This lever holds the upper roller's eccentric shaft against a spring. In an overload both turn by 36°. 80 a year.

Seen from the front, from the shaft's axis:
- **Shaft:** 65 mm seat, 38 long. The key, on the left, is 18 wide and 36 long with one round end, and stands 4 proud. The shaft's 65 mm journal must draw out through the lever.
- **Stop:** an upright face 68.3 to the left. A 12 mm switch in it, 92 up, must see steel at rest.
- **Spring:** it pushes left through a flat plate, 18.3 left of the axis at rest, which moves 86.5 right. The force grows from 3.3 to 5.5 kN. The plate slides on a level 19 mm sleeve, 136.6 up, which crosses the lever's path.
- **Ceiling:** at 66 up the lever passes a slot 44 wide, from 71 left to 40 right.
- **Cover:** below the ceiling the lever's rear millimetre lies in the window of a sheet cover, which reaches 52 to each side and 52 down.

Dry, with some oil.

At the end of the swing the spring turns the lever with 5.46 kN × 133.1 mm = 727 N m. The key then pushes with 727 / 0.0325 = 22.4 kN on 27 × 4 mm, or 207 MPa. S355 bears that. It is milled from flat bar, broached and blackened.

- **Length:** 140 mm from axis to nose, leaning 18° to each side of upright. The nose then stays within 7 mm of one height, close to the sleeve's.
- **Nose:** rounded to a radius of 25 mm, it slides on the spring's plate as the lever swings.
- **Fork:** a 22 mm slot lets the sleeve through with 1.5 mm on each side. Its prongs are 8 mm thick.
- **Back:** a flat that lies against the stop. The slot ends 102 mm up, so the switch faces solid steel.
- **Hub:** 98 mm across, with 11 mm left round the keyway. The 65 mm bore lets the journal through.

The part in build123d (millimetres):

```python
"""Overload lever. The origin is on the shaft's axis, in the middle of the lever's width; x points left, y down and z to the front."""

import math
from build123d import *

ADD = Mode.ADD
CUT = Mode.SUBTRACT
RIGHT = (1, 0, 0)  # along x, which points left on this part
HERE = [Location()]


def sin(angle):
    return math.sin(math.radians(angle))


def cos(angle):
    return math.cos(math.radians(angle))


def facing(point, way, across=None):
    """A place whose z points that way."""
    return Plane(origin=point, x_dir=across, z_dir=way).location


HUB_D = 86
OVERLOAD = 36
BOX_OUT = 332
OUTER_NEEDLES = (65, 78, 35)
LEVER_SEAT, LEVER_HUB_D = OUTER_NEEDLES[0], 98  # as large as the journal: the eccentric is drawn out through its lever
SEAT_Y, SEAT_END = BOX_OUT + 0.5, BOX_OUT + 38.5  # the ends of the lever's seat, along the eccentric shaft
HUB_SCREW = facing((HUB_D / 2, 0, SEAT_Y + 7.5), RIGHT)  # a set screw on the key
LEVER_Y, LEVER_W, LEVER_L, LEVER_NOSE, FORK_W, FORK_ROOT = (SEAT_Y + SEAT_END) / 2, SEAT_END - SEAT_Y, 140, 25, 22, 102
LEVER_LEAN, LEVER_RISE = LEVER_L * sin(OVERLOAD / 2), LEVER_L * cos(OVERLOAD / 2)  # the lever swings as far to each side of upright
STOP_FACE = -LEVER_LEAN - LEVER_NOSE  # measured to the right, against x
BLEND = 4


def outline(plane, points):
    """A closed sketch through points (u, v), or (u, v, radius) where the corner is rounded."""
    with BuildSketch(plane) as sketch:
        with BuildLine():
            Polyline(*[p[:2] for p in points], close=True)
        make_face()
        for u, v, r in (p for p in points if len(p) == 3):
            fillet(sketch.vertices().sort_by_distance((u, v, 0))[0], r)
    return sketch.sketch


def prism(points, start, end, mode=ADD, plane=Plane.XY):
    extrude(outline(plane.offset(start), points), end - start, dir=plane.z_dir, mode=mode)


def block(x0, x1, y0, y1, z0, z1, mode=ADD):
    with Locations(((x0 + x1) / 2, (y0 + y1) / 2, (z0 + z1) / 2)):
        Box(abs(x1 - x0), abs(y1 - y0), abs(z1 - z0), mode=mode)


def boss(d, z0, z1, at=HERE, mode=ADD):
    """A cylinder from z0 to z1 at each point or place."""
    with Locations(*at), Locations((0, 0, (z0 + z1) / 2)):
        Cylinder(d / 2, abs(z1 - z0), mode=mode)


def bore(d, z0, z1, at=HERE):
    boss(d, z0, z1, at, CUT)


def blend(casting, radius=BLEND, where=lambda edge: True):
    """Fillets the sharp inside corners."""
    sides = {}
    for face in casting.faces():
        for edge in face.edges():
            sides.setdefault(edge, []).append(face)

    def hollow(edge):
        point = edge @ 0.4
        a, b = (face.normal_at(point) for face in sides[edge])
        return a.dot(b) < 0.97 and casting.part.is_inside(point + (a - b) * 0.2)

    fillet([edge for edge in sides if len(sides[edge]) == 2 and where(edge) and hollow(edge)], radius)


KEYS = {12: (4, 4, 2.5), 28: (8, 7, 4), 35: (10, 8, 5), 60: (18, 11, 7), 65: (18, 11, 7), 80: (22, 14, 9), 85: (22, 14, 9)}  # DIN 6885: width, height, depth


def keyway(d, z0, z1):
    width, height, depth = KEYS[d]
    block(0, d / 2 - depth + height + 0.3, -width / 2, width / 2, z0, z1, CUT)


half, back, waist = LEVER_W / 2, -STOP_FACE, LEVER_LEAN - LEVER_NOSE + 4
with BuildPart() as p:
    boss(LEVER_HUB_D, -half, half)
    prism([(0, 0), (LEVER_HUB_D / 2 - 4, 0), (52, -70), (back, 20 - FORK_ROOT), (back, -LEVER_RISE), (waist, -LEVER_RISE), (waist, -86), (-29, -29)], -half, half)
    boss(2 * LEVER_NOSE, -half, half, [(LEVER_LEAN, -LEVER_RISE)])
    blend(p, 12)
    block(-HUB_D, HUB_D, -FORK_ROOT, -2 * LEVER_L, -FORK_W / 2, FORK_W / 2, CUT)
    bore(LEVER_SEAT, -half, half)
    keyway(LEVER_SEAT, -half, half)
    bore(8, -LEVER_HUB_D / 2, 0, [Pos((LEVER_HUB_D - HUB_D) / 2, 0, -LEVER_Y) * HUB_SCREW])

result = p.part
```
